Lower leg of a walking robot, between knee fork and ankle fork; 60 a year. Distances run down from the knee axis; the ankle axis is at 320 mm.

Both forks end in a 28.7 mm square plug that enters this part. The knee fork's plug starts at 62 mm, the ankle fork's at 275 mm, pointing upward. The left and right sides of the plugs have M5 threads on the centre line, at 84 and 116 mm, and at 195 and 253 mm. The knee fork's two plates, 18.7 mm apart, flare out fore and aft above 60 mm.

Worst loads: 22 N m of fore-and-aft bending at the knee end, 18 N m sideways and 1,000 N along the leg. The leg swings fast, so keep it light. A push rod runs parallel, 40 mm behind the centre line at mid-swing and 28 mm behind it at either end of the ankle's swing, 45° each way.

Square plugs call for a square tube, and 6063 is drawn in that form. A 32 mm tube with a 1.5 mm wall has a 29 mm bore, 0.3 mm over the plugs, so the screws can draw its walls tight on solid metal.

It is light and still strong enough. Fore-and-aft bending gives 22,000 / 1,778 = 12 MPa, sideways bending through the screw holes 18,000 / 1,555 = 12 MPa, and the axial load, also through the holes, 1,000 / 168 = 6 MPa. Together that is about 30 MPa.

The screw holes are 5.1 mm, close on M5, because the screws carry shear. At the knee, 22 N m over the 32 mm pitch puts 344 N on each hole and the axial load adds 250 N at right angles: 425 N, or 57 MPa in bearing.

The tube is sawn, its ends are milled and the holes drilled in a jig. The full section runs from 62 to 275 mm. Front and rear walls go on for 10 mm at each end as tongues 17.7 mm wide; at the top they pass between the knee fork's plates.

The model, in CadQuery:

```python
"""Shin. Origin on the knee axis, z up, so distances down the leg are negative; the front and rear walls end in tongues, the upper ones between the knee fork's plates."""

import cadquery as cq

SHIN = 320
EDGE_BREAK = 0.3  # on cut edges that a hand meets, where the piece is too large to tumble
BOLT_FIT = 5.1  # close hole for an M5 bolt in shear
SHIN_W, SHIN_WALL, SHIN_FROM, SHIN_TO, SHIN_TONGUE = 32, 1.5, 62, 275, 10  # a drawn square tube
SHIN_BORE = SHIN_W - 2 * SHIN_WALL
FORK_PLAY = 0.3
FORK_W, FORK_T = SHIN_BORE - FORK_PLAY, 5
FORK_GAP = FORK_W - 2 * FORK_T
UPPER_BOLTS = (22, 54)
LOWER_BOLTS = (22, 80)
KNEE_BOLTS, ANKLE_BOLTS = [(SHIN_FROM + z, 0) for z in UPPER_BOLTS], [(SHIN - SHIN_TO + z, 0) for z in LOWER_BOLTS]

SHIN_HOLES = [-x for x, _ in KNEE_BOLTS] + [x - SHIN for x, _ in ANKLE_BOLTS]

tongue = FORK_GAP - 1
middle = (0, 0, -(SHIN_FROM + SHIN_TO) / 2)

tube = (
    cq.Workplane("XY", origin=(0, 0, SHIN_TONGUE - SHIN_FROM))
    .rect(SHIN_W, SHIN_W)
    .rect(SHIN_BORE, SHIN_BORE)
    .extrude(SHIN_FROM - SHIN_TO - 2 * SHIN_TONGUE)
)

tongues = (
    cq.Workplane("XY", origin=middle)
    .box(tongue, 2 * SHIN_W, SHIN_TO - SHIN_FROM + 2 * SHIN_TONGUE)
    .edges("|Y")
    .fillet(6)
)
front = (
    cq.Workplane("XY", origin=middle)
    .box(SHIN_W, 2 * SHIN_W, SHIN_TO - SHIN_FROM)
    .edges("|Y")
    .chamfer(EDGE_BREAK)
    .union(tongues)
    .edges("|Y")
    .edges(
        cq.selectors.BoxSelector(
            (-tongue / 2 - 1, -SHIN_W, -SHIN_TO - 1),
            (tongue / 2 + 1, SHIN_W, -SHIN_FROM + 1),
        )
    )
    .fillet(3.5)
)

bolts = (
    cq.Workplane("YZ")
    .pushPoints([(0, z) for z in SHIN_HOLES])
    .circle(BOLT_FIT / 2)
    .extrude(SHIN_W, both=True)
)

result = (
    tube.intersect(front)
    .faces("<Y or >Y")
    .edges()
    .filter(lambda edge: edge.Length() < SHIN_W)
    .chamfer(EDGE_BREAK)  # round both ends
    .cut(bolts)
)
```
